The job is the short axle that joins a robot's drive coupling to its wheel. Distances run outward along the axle from the motor's face, in mm.
- Coupling: bore 8, from 32 to 42, with two M4 set screws at 37, 90° apart.
- Two ball bearings, 10 × 19 × 5, at 44 to 49 and 72.5 to 77.5. Their inner rings are 12.9 over the outside and turn with the axle, which must also stay put endways in them.
- Wheel: a 12 mm hexagon recess, 6 deep, with its bottom at 86. An M4 screw from outside holds the wheel and reaches 9.3 into the axle.

Worst load: 80 N across the axle at 85, from a hard set-down. Peak torque: 2.5 N m. Dry indoor use. Quantity: 40 a year.

The wheel wants a 12 mm hexagon, so the axle is turned from hexagon bar of that size and the drive end keeps the bar's own flats. Free-cutting steel suits a part that is nearly all lathe work; it is blackened against rust.

The bearing seats are turned to k5, 10.001 to 10.007, and drawn at the middle of that, 10.004. This grips a bearing's bore, 9.992 to 10, by 0.001 to 0.015, a light press; a seat of 10.01 would grip it by 0.010 to 0.018 and could use up the play of its balls. The tightest pairs in k5 come near that, so turn each axle by hand after pressing, and change a bearing that runs stiff. Between them the neck drops to 9.8, so the outer bearing slides freely over most of the way. It stops at a round shoulder of 11.8: the bare hexagon, 13.9 over its corners, would rub beyond the inner ring. A circlip groove at 42.9 to 44 holds the other bearing.

The inner end is 7.98 for the coupling, with a flat for one set screw. As a full round it sees 16 × 2,500 / (π × 7.98³) = 25 MPa at peak torque, little for steel. The M4 thread is 12 deep.

The centre for the tailstock, in the inner end, is made with a 60° centre drill, 2.4 wide. A lathe's centre is 60° and would bear in a 90° cone on its tip alone; here it bears on the cone, and the drill's 1 mm pilot hole keeps its tip clear.

The model, in CadQuery:

```python
"""Hub."""

import math

import cadquery as cq

EDGE = 0.5  # broken edges and lead-ins
TRACK = 340
SPOKE_FACE = 6
WEB_T = 5
HEX_AF = 12
MOTOR_X = 85
SHAFT_L = 22
COUPLING_HUB = 10
COUPLING_DISC = 8
SHAFT_SETBACK, COUPLING_PLAY = 1.8, 0.2  # the motor's shaft ends short of the face of the coupling's motor half, so that this half can be slid to give the disc its end play
COUPLING_FROM, COUPLING_GAP = SHAFT_L + SHAFT_SETBACK, COUPLING_DISC + COUPLING_PLAY
BEARING_BORE = 10
BEARING_W = 5
BEARINGS_AT = (44, 72.5)
SEAT_GRIP = 0.004  # the middle of k5, 0.001 to 0.007
HOUSING_TO = BEARINGS_AT[1] + BEARING_W
HUB_FROM, HUB_TO = COUPLING_FROM + COUPLING_GAP, TRACK / 2 - MOTOR_X + SPOKE_FACE - WEB_T
STUB_D, STUB_PLAY, STUB_FLAT, STUB_FLAT_L, NECK_D, SHOULDER_D, SHOULDER_L = 8, 0.02, 7.3, 9, 9.8, 11.8, 1
GROOVE_D, GROOVE_W = 9.6, 1.1  # DIN 471, 10 x 1
HUB_NOSE, HUB_TAP, HUB_DRILL = 1.5, 12, 15
HUB_CENTRE = (0.5, 1.2, 2.5)  # radius of the pilot hole and of the cone's mouth, whole depth


def hub_profile():
    """Diameter and place, from the coupling's end to the hexagon."""
    stub, seat, (inner, outer) = STUB_D - STUB_PLAY, BEARING_BORE + SEAT_GRIP, BEARINGS_AT
    step, lead = HUB_FROM + COUPLING_HUB, 0.3
    return [(stub - 2 * EDGE, HUB_FROM), (stub, HUB_FROM + EDGE), (stub, step), (seat - 2 * lead, step), (seat, step + lead), (seat, inner + BEARING_W),
            (NECK_D, inner + BEARING_W + 1), (NECK_D, outer - 1), (seat, outer), (seat, HOUSING_TO), (SHOULDER_D, HOUSING_TO), (SHOULDER_D, HOUSING_TO + SHOULDER_L)]


big = HEX_AF + 2
pilot_r, mouth_r, centre_depth = HUB_CENTRE

# for the circlip
groove = (
    cq.Workplane("XY", origin=(0, 0, BEARINGS_AT[0] - GROOVE_W))
    .circle(big)
    .circle(GROOVE_D / 2)
    .extrude(GROOVE_W)
)
# the bar that it is turned from
bar = cq.Workplane("XY").polygon(6, HEX_AF / math.cos(math.pi / 6)).extrude(HUB_TO)
# flat for the coupling's set screw
flat = cq.Workplane("XY", origin=(0, STUB_FLAT, HUB_FROM)).box(STUB_D, STUB_D, STUB_FLAT_L, centered=(True, True, False))

hub = (
    cq.Workplane("XZ")
    .polyline([
        (0, HUB_FROM),
        *[(d / 2, z) for d, z in hub_profile()],
        (big / 2, HOUSING_TO + SHOULDER_L),
        (big / 2, HUB_TO - HUB_NOSE),
        (big / 2 - HUB_NOSE, HUB_TO),
        (0, HUB_TO),
    ])
    .close()
    .revolve(360, (0, 0, 0), (0, 1, 0))
    .cut(groove)
    .intersect(bar)
    .cut(flat)
)
# 60° centre for the tailstock
hub = hub.faces("<Z").workplane(origin=(0, 0, HUB_FROM)).cskHole(2 * pilot_r, 2 * mouth_r, 60, depth=centre_depth)
# M4, for the wheel screw
hub = hub.faces(">Z").workplane(origin=(0, 0, HUB_TO)).cskHole(4, 4.6, 90, depth=HUB_TAP)
hub = hub.faces(">Z").workplane(origin=(0, 0, HUB_TO)).hole(3.3, HUB_DRILL)

result = hub
```
